Each end of a small feed conveyor's two rollers needs a hub that joins the roller tube to its shaft and keeps the belt on its track. The tube is 25 mm outside, 22 mm inside and 176 mm long; the shaft is 8 mm. Measured outward from the tube's end, a nut plate with a 26 mm hole round the shaft begins at 9 mm, and the hopper's wall stands at 12 mm. The belt is 170 mm wide and 1.5 mm thick, and the bed under it comes as near as 16 mm to the shaft's axis, measured along the belt, when the belt is slackened. The drive gives 0.5 N m, and 1.3 N m when it stalls. Feed dust and damp air surround it. Ten conveyors a year need 40 hubs.

The hub is turned from 6061-T6 bar: plug, rim and bore first, then the collar with the plug held in a collet. The plug is 21.9 mm, which leaves 0.1 mm for adhesive in the tube, and 12 mm long. If one hub carried the full 1.3 N m, the bond would see about 0.15 MPa.

A 31 mm rim stands 1.5 mm above the belt's surface, with 3 mm beside each belt edge, and stays 0.5 mm inside the bed's limit. Its inner side is a cone, which leads a wandering belt back.

The 24 mm collar ends 10 mm out from the tube. It enters the nut plate's hole with 1 mm all round and ends 2 mm short of the wall. An M4 set screw through the collar grips the shaft, so the shaft can be drawn out and the roller taken out from below. The collar sits 1 mm deep in the nut plate, so the two bolts that hold the plate and the shaft's bearing to the wall come out too, and the plate comes away with the roller.

The part in build123d (millimetres):

```python
"""Roller hub."""

from build123d import *

BOND = 0.1  # play of a bonded seat
ROLLER_D = 25
ROLLER_WALL = 1.5
HUB_PLUG, HUB_COLLAR, HUB_D, HUB_RIM, HUB_RIM_T = 12, 10, 24, 31, 2  # the rims keep the belt on its track
SHAFT_D = 8
Y = Vector(0, 1, 0)
Z = Vector(0, 0, 1)
ADD, CUT = Mode.ADD, Mode.SUBTRACT
LOW = (Align.CENTER, Align.CENTER, Align.MIN)


def seat(at, way, across=None):
    """A place with its z along way, and its x along across."""
    return Plane(origin=at, z_dir=way, x_dir=across).location


def boss(at, way, d, length, mode=ADD):
    with Locations(seat(at, way)):
        Cylinder(d / 2, length, align=LOW, mode=mode)


def bore(at, way, d, depth, lead=0):
    """A hole from at along way; lead chamfers its mouth."""
    boss(at, way, d, depth, CUT)
    if lead:
        with Locations(seat(at, way)):
            Cone(d / 2 + lead, d / 2, lead, align=LOW, mode=CUT)


def turned(*points, mode=ADD):
    """Revolves an outline of (radius, z) about z."""
    with BuildSketch(Plane.XZ) as outline:
        Polygon(*points, align=None)
    revolve(outline.sketch, Axis.Z, mode=mode)


HUB_SEAT = ROLLER_D - 2 * ROLLER_WALL - BOND

with BuildPart() as hub:
    turned((0, -HUB_PLUG), (HUB_SEAT / 2 - 0.5, -HUB_PLUG), (HUB_SEAT / 2, 0.5 - HUB_PLUG), (HUB_SEAT / 2, 0), (ROLLER_D / 2, 0), (HUB_RIM / 2, HUB_RIM_T / 2), (HUB_RIM / 2, HUB_RIM_T),
           (HUB_D / 2, HUB_RIM_T), (HUB_D / 2, HUB_COLLAR - 0.5), (HUB_D / 2 - 0.5, HUB_COLLAR), (0, HUB_COLLAR))
    bore((0, 0, HUB_COLLAR), -Z, SHAFT_D, HUB_COLLAR + HUB_PLUG, 0.4)
    bore((0, 0, HUB_COLLAR / 2), Y, 4, HUB_D / 2)

result = hub.part
```
